- Top end of a telescopic spring strut that balances the folding leaf of a sheet-metal brake. It pulls on a crank pin with up to 3.7 kN.
- Datum: the axis of the 20 mm crank pin. The pin has 33 mm of free length between a shim and a circlip. The eye must float about 3 mm along it.
- The pin turns in a bought lined bush, 23 mm outside and 25 mm long, which runs dry.
- The crank disc beside the eye reaches 88 mm from the pin. The strut's round head, 70 mm across, overlaps the disc's plane, so it has to stay farther out than that as the crank turns.
- The head's flat top may lie 95 to 130 mm from the pin.
- Four folds a minute; 500 a year.

Little more than a bar with a hole is needed, so I saw it from 30 mm square S235 bar, bore it for the bush and weld its foot to the strut's head.

The bar's 30 mm width leaves the wanted 3 mm of float on the pin and covers the 25 mm bush. Beside the 23 mm bore, 3.5 mm is left on each side. That makes 210 mm² in all, and 3.7 kN gives 18 N/mm². Above the pin the bar runs on for 22 mm, which leaves 10.5 mm over the bore. The bush carries 3,700 / (20 x 25) = 7.4 N/mm², low for a lined bush that only rocks.

Below the pin it is 120 mm long. That keeps the 70 mm head 32 mm beyond the disc's reach, whatever the crank's angle.

The part in FreeCAD (millimetres):

```python
"""Strut eye."""

import FreeCAD as App
import Part
from FreeCAD import Vector

LINED_BUSH_OD = {20: 23, 25: 28, 30: 34}  # ISO 3547 wrapped bushes lined with PTFE, by shaft
DISC_PIN_D = 20
EYE_BUSH_OD = LINED_BUSH_OD[DISC_PIN_D]
EYE_W, EYE_R, EYE_UP, EYE_DOWN = 30, 1.5, 22, 120

eye = Part.makeBox(EYE_W, EYE_W, EYE_UP + EYE_DOWN, Vector(-EYE_W / 2, -EYE_W / 2, -EYE_DOWN))
upright = [e for e in eye.Edges if e.BoundBox.ZLength > EYE_W]
eye = eye.makeFillet(EYE_R, upright)
hole = Part.makeCylinder(EYE_BUSH_OD / 2, 2 * EYE_W, Vector(-EYE_W, 0, 0), Vector(1, 0, 0))
eye = eye.cut(hole)

result = eye
Part.show(result)
```
